Behind a vacuum flange, a probe's stiff wires are joined to a flexible lead. This housing protects the joints and takes the knocks. Distances run rearward from the end of the flange's steel hub.
- Hub: 6.45 mm across and 10 mm long, with a 0.5 mm fillet at its root. A groove 5.9 mm across and 2 mm wide is centred 4.5 mm from its end.
- Joints: two, side by side, 4.4 mm across both, from 1.5 to 7.5 mm.
- Lead: 2.6 mm braid, starting at 13 mm. Resin must hold at least 6 mm of it.
- Strain-relief spring: 6.0 mm outside, 4.8 mm inside, entering from the rear. At least 4 mm of it must be held.
- Loads: 30 N pull on the lead, 100 N sideways at the housing's rear end.
- The housing may not reach beyond 25 mm. Air side, 150 °C. Fixing it may not heat the hub above 200 °C.
- Yearly need: 2,000.

The 200 °C limit rules out soldering and welding, and the hub has a groove, so I crimp the sleeve on. That calls for a thin wall in a ductile metal: C260 brass, turned from bar and nickel plated.

The socket is 6.5 mm across and 9.5 mm deep, so it stops on the hub's end and clears the root fillet. After fitting, a ring of its 0.5 mm wall is pressed 0.3 mm inward into the groove. At the hub's end the side load gives 100 × 20/18.0 = 111 MPa, well under the roughly 300 MPa at which half-hard brass yields.

A 5.2 mm chamber leaves 0.4 mm for resin on each side of the joints. The sleeve ends 20 mm behind the hub, so 7 mm of braid lies in resin. The last 5 mm are bored to 5.9 mm, which grips the spring by 0.1 mm until the resin sets. The outside is 7.5 mm, with a 9 mm collar at the mouth.

CAD program (CadQuery, mm):

```python
"""Transition sleeve.

z is 0 at the mouth, the sleeve's rear end, and rises toward the hub, whose end is at z = 20.
Only CRIMP_Z, HUB_Z and MOUTH_Z count from the flange's vacuum face, rising the same way.
"""

import cadquery as cq

FLANGE_T = 5
EDGE_BREAK = 0.2
HUB_L = 10
HUB_ROOT_R = 0.5
CRIMP_Z = -10.5  # groove in the hub, into which the sleeve is crimped
CRIMP_W = 2
CRIMP_DEPTH = 0.3
CRIMP_DIE_R = 2.5
HUB_Z = -FLANGE_T - HUB_L
SLEEVE_D = 7.5
SLEEVE_L = 29.5
COLLAR_D = 9
COLLAR_L = 1.2
COLLAR_CHAMFER = 0.3
SOCKET_D = 6.5  # slides over the hub and stops on its end
SOCKET_L = HUB_L - HUB_ROOT_R
CHAMBER_D = 5.2
SEAT_D = 5.9  # grips the spring's first turns
SEAT_L = 5
MOUTH_Z = HUB_Z + SOCKET_L - SLEEVE_L


def crimp_ring(d):
    """The ring that the crimp takes under the diameter d, about z = 0."""
    return (
        cq.Workplane("XY")
        .circle(d / 2)
        .circle(d / 2 - CRIMP_DEPTH)
        .extrude(CRIMP_W / 2, both=True)
    )


crimped = True

collar = (
    cq.Workplane("XY")
    .circle(COLLAR_D / 2)
    .extrude(COLLAR_L)
    .faces("|Z")
    .edges()
    .chamfer(COLLAR_CHAMFER)
)

sleeve = (
    cq.Workplane("XY")
    .circle(SLEEVE_D / 2)
    .extrude(SLEEVE_L)
    .faces(">Z")
    .edges()
    .chamfer(EDGE_BREAK)
    .union(collar)
    .faces(">Z")
    .workplane()
    .cboreHole(CHAMBER_D, SOCKET_D, SOCKET_L)
    .faces("<Z")
    .workplane()
    .circle(SEAT_D / 2)
    .cutBlind(-SEAT_L)
    .faces("<Z")
    .edges(cq.selectors.RadiusNthSelector(0))
    .chamfer(EDGE_BREAK)
)

if crimped:
    crimp_z = CRIMP_Z - MOUTH_Z
    die = (
        cq.Workplane("XZ", origin=(0, 0, crimp_z))
        .moveTo(SLEEVE_D / 2 - CRIMP_DEPTH + CRIMP_DIE_R, 0)
        .circle(CRIMP_DIE_R)
        .revolve(360, (0, 0), (0, 1))
    )
    sleeve = sleeve.union(crimp_ring(SOCKET_D).translate((0, 0, crimp_z))).cut(die)

result = sleeve
```
